Design the fixed body of a 120 mm axial fan; 500,000 a year. It ducts the air, removes its swirl and holds the motor. Heights are from the inlet face.

- Host: 120 x 120 x 38 envelope, M4 screws on a 105 square, either face.
- Impeller: 111 diameter, hub 54, ending at 23; counter-clockwise seen from the inlet, 6,000 rpm. Inside it a 49 diameter rotor cup reaches 25.5.
- Brass bearing tube: 14 diameter, top at 35, with a 13 diameter groove from 30.5 to 32.
- Circuit board: 48 diameter, from 27.7 to 28.9. A notch 1.8 wide, reaching in to radius 22.5, sets its angle, 45° counter-clockwise from the lead's exit, seen from the outlet.
- Shaft: ends at 37, can move out 0.5; a 7 mm clip slides on sideways at 35. A film label covers this end.
- Lead: four 1.6 mm wires, leaving at the outlet flange and held against pulling.

Air up to 70 °C; mass matters; UL 94 V-0.

One moulding in V-0 PBT with 30% glass replaces a separate duct, vane ring and motor mount, and is lighter than cast aluminium. It is moulded round the brass tube, whose groove locks it in.

The duct narrows to 113 mm round the blades, 1.0 mm clear of their tips, and flares to 116 at the outlet. Nine vanes start at 24, just past the impeller. They lean about 42° from the axis where the swirl meets them and 11° near the outlet. They do not overlap along the axis, so the mould opens straight.

The base is a 54 mm cup, in line with the hub. A 1.4 mm rib enters the board's notch. An oblong well, 36 x 18, gives the clip's tool room, and a 0.2 mm recess takes the label over it.

Corner pockets 2.5 deep core out the flanges. Four slides form the waist between them. The lead's slot tapers from 2.0 to 1.4 mm, so it pinches the wires.

The model, in CadQuery:

```python
"""Frame."""

import cadquery as cq
from math import asin, cos, degrees, exp, radians, sin, sqrt, tan

side, depth, corner_r, flange = 120, 38, 5, 5
hole_pitch, hole_d = 105, 4.5  # standard face of a 120 mm fan, for M4
draft = 1
slope = tan(radians(draft))
throat_r, mouth_r, duct_r, cone_r, flare_z, wall_lean = 56.5, 58, 58.2, 63.3, 29, 0.25
bell_r, bell_z = 62, 9
flat_w, flat_span = 26, 118.8
hoop_r, hoop_h, hoop_zs = 60.5, 1.8, (13.4, 29.4)
rib_t, rib_gap, rib_reach, rib_foot = 2, 13.6, 68.5, 3
pocket_depth, pocket_wall, pocket_rim, pocket_end, pocket_r = 2.5, 1.7, 2, 48.3, 1.2
arrow_h, arrow_l, flow_arrow, turn_arrow = 0.4, 8.5, (23.6, 15.3), (20.8, 18)
channel_x, channel_y, channel_w, channel_depth = -34, -43.5, 6.6, 3
slot_l, slot_w, slot_y, tie_y, slit_w = 9, 2, -57, -53.6, 2.2
slot_taper = 3.5  # the slot narrows downward and pinches the wires, two on each side of its slit
notch_x, notch_l = -38.2, 6.5
base_r, base_z, wall = 27, 24, 2
well_d, well_l, boss_z, rim_r, base_ribs = 18, 36, 29.5, 25.5, 4
key_r, key_w, key_angle = 22.8, 1.4, 45  # one rib runs down the base's rim, into a notch in the board
window_w, window_angle = 5.5, 203
label_d = 45.5
label_sink = 0.2
vanes, base_blend, duct_blend, blend_reach, shutoff_land = 9, 1.8, 2.4, 1.2, 0.5
vane_radii = (26, 27, 28.5, 30.5, 34, 42, 51, 54.5, 56.5, 57.5, 58.1)
vane_angles = (10.5, 12, 14.2, 16.9, 21.2, 29.4, 36.4, 38.5, 39.7, 40.2, 40.5)
vane_sections = ((base_z, 7.6, 1.8), (27, 4.9, 2.4), (31, 2.2, 2.2), (35, 0.6, 1.7), (depth, 0, 1.3))
tube_d = 14
tube_z = 10.5
tube_top = 35
lock_d = 13
lock_z = 30.5
lock_w = 1.5
laminations = 24
lamination_t = 0.5
collar_h = 5.2
stack = laminations * lamination_t
stack_top = tube_z + stack
board_z = stack_top + collar_h


def polar(r, angle, z=0):
    return cq.Vector(r * cos(radians(angle)), r * sin(radians(angle)), z)


def turned(*corners):
    """The solid of an outline of (r, z) corners, turned about z."""
    return cq.Workplane("XZ").polyline(corners).close().revolve(360, (0, 0, 0), (0, 1, 0))


def around(body, count, start=0):
    """Copies of a body, evenly spaced about z."""
    copies = cq.Workplane()
    for i in range(count):
        copies = copies.union(body.rotate((0, 0, 0), (0, 0, 1), start + i * 360 / count))
    return copies


def strip(z, radii, left, right):
    """A level outline between two curved sides, given by their angle at each radius."""
    sides = [[polar(r, angle, z) for r, angle in zip(radii, angles)] for angles in (left, right)]
    curves = [cq.Edge.makeSpline(points, parameters=list(radii)) for points in sides]
    return cq.Wire.assembleEdges([curves[0], cq.Edge.makeLine(sides[0][-1], sides[1][-1]),
                                  curves[1], cq.Edge.makeLine(sides[1][0], sides[0][0])])


def vane_side(along, at_base=0, at_duct=0):
    """Angles of a line that runs beside the vane's top edge, and blends into base or duct."""
    blend = lambda r: at_base * exp((base_r - r) / blend_reach) - at_duct * exp((r - mouth_r) / blend_reach)
    return [angle + degrees((along + blend(r)) / r) for r, angle in zip(vane_radii, vane_angles)]


def vane():
    return cq.Workplane(obj=cq.Solid.makeLoft(
        [strip(z, vane_radii, vane_side(at - w / 2, 0, duct_blend), vane_side(at + w / 2, base_blend))
         for z, at, w in vane_sections]))


def under_vane():
    """The room under a vane, which is moulded from the inlet side."""
    back = -vane_sections[-1][2] / 2 - shutoff_land
    return cq.Workplane(obj=cq.Solid.makeLoft(
        [strip(z, vane_radii, vane_side(back - 3 * slope * (depth - z), 0, duct_blend), vane_side(at))
         for z, at, _ in vane_sections]))


def shelf(z, height):
    """The shelf that carries the lead over the duct's edge, from some height up."""
    level = cq.Workplane(origin=(0, 0, z))
    block = level.center(channel_x + 0.5, channel_y - 6).rect(channel_w + 4, 12).extrude(height)
    return block.intersect(cq.Workplane(origin=(0, 0, z)).circle(vane_radii[-1] + 0.05).extrude(height))


def lead_window():
    """The opening in the base's rim where the lead comes out."""
    return (
        cq.Workplane(origin=(base_r - wall / 2, 0, base_z))
        .rect(2.5 * wall, window_w)
        .extrude(depth - wall - 0.5 - base_z, taper=3 * draft)
        .rotate((0, 0, 0), (0, 0, 1), window_angle)
    )


def between_flanges(outer):
    """The gap between the flanges, which opens outward by the draft."""
    thick = lambda r: flange - slope * (r - side / 2)
    return turned((throat_r, thick(throat_r)), (outer, thick(outer)), (outer, depth - thick(outer)), (throat_r, depth - thick(throat_r)))


def pockets(bore_r):
    """The corner pockets of a flange, but for the one beside the lead's slot."""
    inner, edge = bore_r + pocket_wall, side / 2 - pocket_rim
    reach = inner + pocket_r
    # Centres of the roundings where the bore's wall meets the rim and the diagonal wall
    tip = cq.Vector(sqrt(reach**2 - (edge - pocket_r) ** 2), edge - pocket_r)
    root = polar(reach, 45 + degrees(asin((pocket_wall / 2 + pocket_r) / reach)))
    pocket = (
        cq.Workplane()
        .moveTo(tip.x, edge)
        .lineTo(pocket_end, edge)
        .lineTo(pocket_end, pocket_end + pocket_wall / sqrt(2))
        .lineTo(root.x + pocket_r / sqrt(2), root.y - pocket_r / sqrt(2))
        .tangentArcPoint((root.x * inner / reach, root.y * inner / reach), relative=False)
        .tangentArcPoint((tip.x * inner / reach, tip.y * inner / reach), relative=False)
        .tangentArcPoint((tip.x, edge), relative=False)
        .close()
        .extrude(pocket_depth)
        .edges("|Z and >X").fillet(pocket_r)
    )
    beside_lead = (
        cq.Workplane()
        .polyline([(-side / 2, -side / 2), (0, -side / 2), (0, 0)])
        .close()
        .extrude(pocket_depth)
    )
    return around(pocket.union(pocket.mirror("YZ")), 4).cut(beside_lead)


def lead_pocket(clear_x):
    """The pocket beside the lead's slot, which ends at clear_x."""
    edge, offset = side / 2 - pocket_rim, pocket_wall / sqrt(2)
    return (
        cq.Workplane()
        .polyline([(clear_x, -edge), (clear_x, clear_x - offset), (-pocket_end, -pocket_end - offset), (-pocket_end, -edge)])
        .close()
        .extrude(pocket_depth)
        .edges("|Z").fillet(pocket_r)
    )


def duct():
    """The duct's outside: inlet cone, two hoops and four flats."""
    low, high = flange - 1, depth - flange + 1
    hoops = [corner for z in hoop_zs for corner in
             ((duct_r, z - hoop_h / 2 - 0.1), (hoop_r, z - hoop_h / 2), (hoop_r, z + hoop_h / 2), (duct_r, z + hoop_h / 2 + 0.1))]
    body = turned((0, low), (cone_r, low), (duct_r, bell_z + 0.5), *hoops, (duct_r + 1.5, high), (0, high))
    outer, inner_half = flat_span / 2, (flat_w + 6) / 2
    outer_half = inner_half - 4 / tan(radians(53))
    flat = (
        cq.Workplane(origin=(0, 0, low))
        .polyline([(outer - 4, -inner_half), (outer, -outer_half), (outer, outer_half), (outer - 4, inner_half)])
        .close()
        .extrude(high - low)
    )
    return body.union(around(flat, 4)).intersect(
        cq.Workplane().box(flat_span, flat_span, depth, centered=(True, True, False)))


def corner_ribs():
    """The two ribs that tie the flanges together at a corner; their diagonal lies along x."""
    start, end = throat_r - 1, rib_reach + rib_foot - 0.5
    root = rib_t / 2 + 0.2
    tip = root - slope * (end - start)
    opening = (
        cq.Workplane()
        .box(20, 2 * rib_gap, depth - 2 * flange + 1, centered=(False, True, True))
        .edges("|Y").fillet(rib_foot)
        .translate((rib_reach, 0, depth / 2))
    )
    rib = (
        cq.Workplane(origin=(0, 0, flange - 2))
        .polyline([(start, -root), (end, -tip), (end, tip), (start, root)])
        .close()
        .extrude(depth - 2 * flange + 4)
        .cut(opening)
    )
    rib = rib.edges().filter(lambda e: e.Center().x > rib_reach - 0.1 and e.BoundingBox().zlen > 0.1).fillet(0.6)
    return rib.translate((0, rib_gap / 2, 0)).union(rib.translate((0, -rib_gap / 2, 0)))


def arrows():
    """Raised arrows for the ways of the air and of the impeller."""
    facing = cq.Plane((0, 0, 0), (1, -1, 0), (-1, -1, 0))
    outline = [(1.1, 0), (1.1, 4.5), (2.1, 4.5), (0, arrow_l), (-2.1, 4.5), (-1.1, 4.5), (-1.1, 0)]
    marks = cq.Workplane()
    for (x, y), angle in ((flow_arrow, 0), (turn_arrow, 90)):
        marks = marks.union(
            cq.Workplane(facing)
            .transformed(rotate=(0, 0, angle), offset=(x, y, 0))
            .polyline(outline).close()
            .extrude(side / 2)
        )
    return marks.intersect(cq.Workplane().circle(duct_r + arrow_h).extrude(depth))


def air_passage():
    """The duct's inside: a bell at the inlet, cut back at the four flats, and a flare at the outlet."""
    air = turned((0, 0), (bell_r, 0), (bell_r - 1.5, flange - 1), (throat_r + wall_lean, bell_z), (throat_r, base_z),
                 (throat_r + 0.1, flare_z), (mouth_r, depth), (0, depth))
    flat = (
        cq.Workplane()
        .box(10, side, 2 * bell_z + 2, centered=(False, True, True))
        .rotate((0, 0, 0), (0, 1, 0), -draft)
        .translate((mouth_r, 0, 0))
    )
    return air.cut(around(flat, 4))


def well(margin, low):
    """The oblong well under the label, with a margin: the clip's applicator works in one end, and the sprue is cut off in the other."""
    length, width, spread = well_l + 2 * margin, well_d + 2 * margin, 2 * slope * (depth - low)
    return (
        cq.Workplane(origin=(0, 0, low))
        .slot2D(length, width, window_angle)
        .workplane(offset=depth - low)
        .slot2D(length + spread, width + spread, window_angle)
        .loft()
    )


def motor_base():
    """A ribbed cup with a boss round the bearing tube, a key for the board and a recess for the label."""
    floor, under_well, tube_r = depth - wall, tube_top - wall, tube_d / 2
    base = turned((base_r, base_z), (base_r - wall_lean, depth), (0, depth), (0, floor), (rim_r - 0.4, floor), (rim_r, base_z))
    base = base.union(well(wall, under_well))
    base = base.union(turned((0, boss_z), (tube_r + wall - 0.1, boss_z), (tube_r + wall, under_well), (0, under_well)))
    for z, inner, width, count in ((under_well + 0.5, well_d / 2, 1.1, base_ribs), (board_z - 0.5, key_r, key_w, 1)):
        length, height = rim_r + 0.2 - inner, floor + 0.5 - z
        spread = 2 * slope * height
        rib = (
            cq.Workplane(origin=(inner + length / 2, 0, z))
            .rect(length, width)
            .workplane(offset=height)
            .rect(length + spread, width + spread)
            .loft()
        )
        base = base.union(around(rib, count, window_angle + key_angle))
    base = base.cut(well(0, tube_top))
    base = base.cut(cq.Workplane(origin=(0, 0, depth - label_sink)).circle(label_d / 2 + 0.25).extrude(label_sink))
    return base.cut(turned((0, boss_z), (tube_r, boss_z), (tube_r, lock_z), (lock_d / 2, lock_z), (lock_d / 2, lock_z + lock_w),
                           (tube_r, lock_z + lock_w), (tube_r, tube_top), (0, tube_top)))


def under_vanes():
    room = around(under_vane(), vanes).union(shelf(base_z, depth - base_z))
    return room.cut(shelf(depth - flange + 1, flange))


def inlet_draft():
    """Under the vanes, duct and base keep the draft of the inlet side."""
    return turned((base_r, base_z), (throat_r, base_z), (throat_r - wall_lean, depth), (base_r + wall_lean, depth))


webs = True

# Flanges, duct and ribs
frame = (
    cq.Workplane(origin=(0, 0, depth - flange - 0.1))
    .placeSketch(cq.Sketch().rect(side, side).vertices().fillet(corner_r))
    .extrude(flange + 0.1, taper=draft)
    .faces(">Z").edges().chamfer(0.3)
)
frame = frame.union(frame.mirror("XY", (0, 0, depth / 2)))
frame = (
    frame.cut(between_flanges(side))
    .union(duct())
    .union(arrows())
    .union(around(corner_ribs(), 4, 45))
    .cut(air_passage())
)

# Pockets and mounting holes
frame = (
    frame.cut(pockets(mouth_r).translate((0, 0, depth - pocket_depth)))
    .cut(lead_pocket(channel_x - slot_l / 2 - wall).translate((0, 0, depth - pocket_depth)))
    .cut(pockets(bell_r))
    .cut(cq.Workplane().rarray(hole_pitch, hole_pitch, 2, 2).circle(hole_d / 2).extrude(depth))
)

# Motor base on its vanes
frame = frame.union(motor_base()).union(around(vane(), vanes))
if webs:
    frame = frame.union(under_vanes().cut(inlet_draft()))
frame = frame.cut(lead_window())

# The lead's channel, the slot that grips it, two spare holes that a tie can go through, and a hook in the inlet flange
frame = frame.union(shelf(depth - flange, flange))
channel = (
    cq.Workplane()
    .box(channel_w, channel_y - slot_y + 1, channel_depth, centered=(True, False, False))
    .translate((channel_x, slot_y, depth - channel_depth))
)
downward = cq.Plane((channel_x, slot_y, depth), (1, 0, 0), (0, 0, -1))
slot = (
    cq.Workplane(downward)
    .placeSketch(cq.Sketch().rect(slot_l, slot_w).vertices().fillet(0.6))
    .extrude(flange + 0.1, taper=slot_taper)
)
slit = cq.Workplane(downward).center(-0.7, slot_w).rect(slit_w, 2 * slot_w).extrude(flange + 0.1, taper=slot_taper)
ties = (
    cq.Workplane(origin=(channel_x, tie_y, depth - flange - 0.1))
    .rarray(slot_l - slot_w, 1, 2, 1)
    .rect(slot_w, slit_w)
    .extrude(flange + 0.1)
    .edges("|Z").fillet(0.4)
)
notch = (
    cq.Workplane(origin=(notch_x + slot_w / 2 - notch_l / 2, slot_y, 0))
    .rect(notch_l, slot_w)
    .extrude(flange + 0.1)
    .edges("|Z").fillet(0.6)
)
notch_mouth = cq.Workplane(origin=(notch_x, slot_y - slot_w, 0)).rect(slot_w, 2 * slot_w).extrude(flange + 0.1)
frame = frame.cut(channel).cut(slot).cut(slit).cut(ties).cut(notch).cut(notch_mouth)

result = frame
```
